On top of a servo's double-arm horn sits an ultrasonic sensor that sweeps 90 degrees to each side; design the piece between them, for 1,000 robots a year. The datum is the centre of the horn's top. The horn has two M2 holes, 17 mm apart, and a centre screw with a 3.8 mm head, which goes in from above before the sensor is fitted. The sensor is a 45 x 20 mm board with two cans, 16 mm across and 12 mm long, at 26 mm centres, and four M2 holes on 41 x 16.5 mm; it looks forward, on 6 mm spacers. The robot's bonnet begins 38 mm behind the axis. A knock may push the sensor straight back with 20 N. Dry rooms.

An L of 1 mm steel is enough: an upright mask for the sensor and a foot on the horn. It is laser cut, folded once and powder coated.

The mask is 48 x 24 mm, and the cans look out through 16.5 mm holes. Its face stands 8 mm ahead of the axis, which puts the board, behind its spacers, almost on the axis. The mask then sweeps a radius of only 25 mm, well clear of the bonnet.

The sensor's middle is 14 mm above the horn. The board's lower edge is then 4 mm up and passes over the foot's nuts, which end at 2.6 mm, and the tips of their screws, which must end below 4 mm too. The foot is 24 mm wide, and a 4.5 mm hole in it lets the centre screw through. The knock bends it with 20 × 14 = 280 N mm, or about 115 MPa across the row of holes, where 14.7 mm of width is left. The mask's upper edge has a shallow notch.

The part in CadQuery (millimetres):

```python
"""Sensor bracket. A mask for the two cans, with a foot on the servo's horn; the pan axis is z."""

import math

import cadquery as cq

SHEET = 1  # the folded body
BEND_R = 1  # inside radius of every bend
FOLD = BEND_R + SHEET  # from a flange's outer face to the start of its bend
CLEAR = {2: 2.4, 3: 3.4, 4: 4.5, 5: 5.5, 6: 6.6}  # clearance holes by thread
CAN_PITCH = 26
TRANSDUCER_HOLE = 16.5
SONAR_HOLES = (41, 16.5)
HORN_PITCH = 17
MASK_W, MASK_H, MASK_Y, SONAR_Z = 48, 24, -8, 14  # sensor bracket, from the top of the horn
MASK_NOTCH, MASK_FOOT_W, MASK_FOOT_Y = (15, 8, 6), 24, 5

mouth, root, depth = MASK_NOTCH
top = FOLD + MASK_H - SONAR_Z
mask = (
    cq.Workplane("XZ", origin=(0, MASK_Y, SONAR_Z))
    .moveTo(0, top - MASK_H / 2)
    .rect(MASK_W, MASK_H)
    .extrude(-SHEET)
    .edges("|Y")
    .fillet(2)
    .polyline([(-mouth / 2, top), (-root / 2, top - depth), (root / 2, top - depth), (mouth / 2, top)])
    .close()
    .cutBlind(-SHEET)
    .rarray(CAN_PITCH, 1, 2, 1)
    .hole(TRANSDUCER_HOLE)
    .rarray(*SONAR_HOLES, 2, 2)
    .hole(CLEAR[2])
)

# the foot and its bend, in profile
bend_y = MASK_Y + FOLD
diagonal = math.sqrt(0.5)
foot = (
    cq.Workplane("YZ")
    .moveTo(MASK_FOOT_Y, 0)
    .lineTo(bend_y, 0)
    .threePointArc((bend_y - FOLD * diagonal, FOLD - FOLD * diagonal), (MASK_Y, FOLD))
    .lineTo(MASK_Y + SHEET, FOLD)
    .threePointArc((bend_y - BEND_R * diagonal, FOLD - BEND_R * diagonal), (bend_y, SHEET))
    .lineTo(MASK_FOOT_Y, SHEET)
    .close()
    .extrude(MASK_FOOT_W / 2, both=True)
    .edges("|Z and >Y")
    .fillet(2)
    .faces("<Z")
    .workplane(origin=(0, 0, 0))
    .hole(CLEAR[4])  # clears the horn's screw
    .rarray(HORN_PITCH, 1, 2, 1)
    .hole(CLEAR[2])
)

result = mask.union(foot)
```
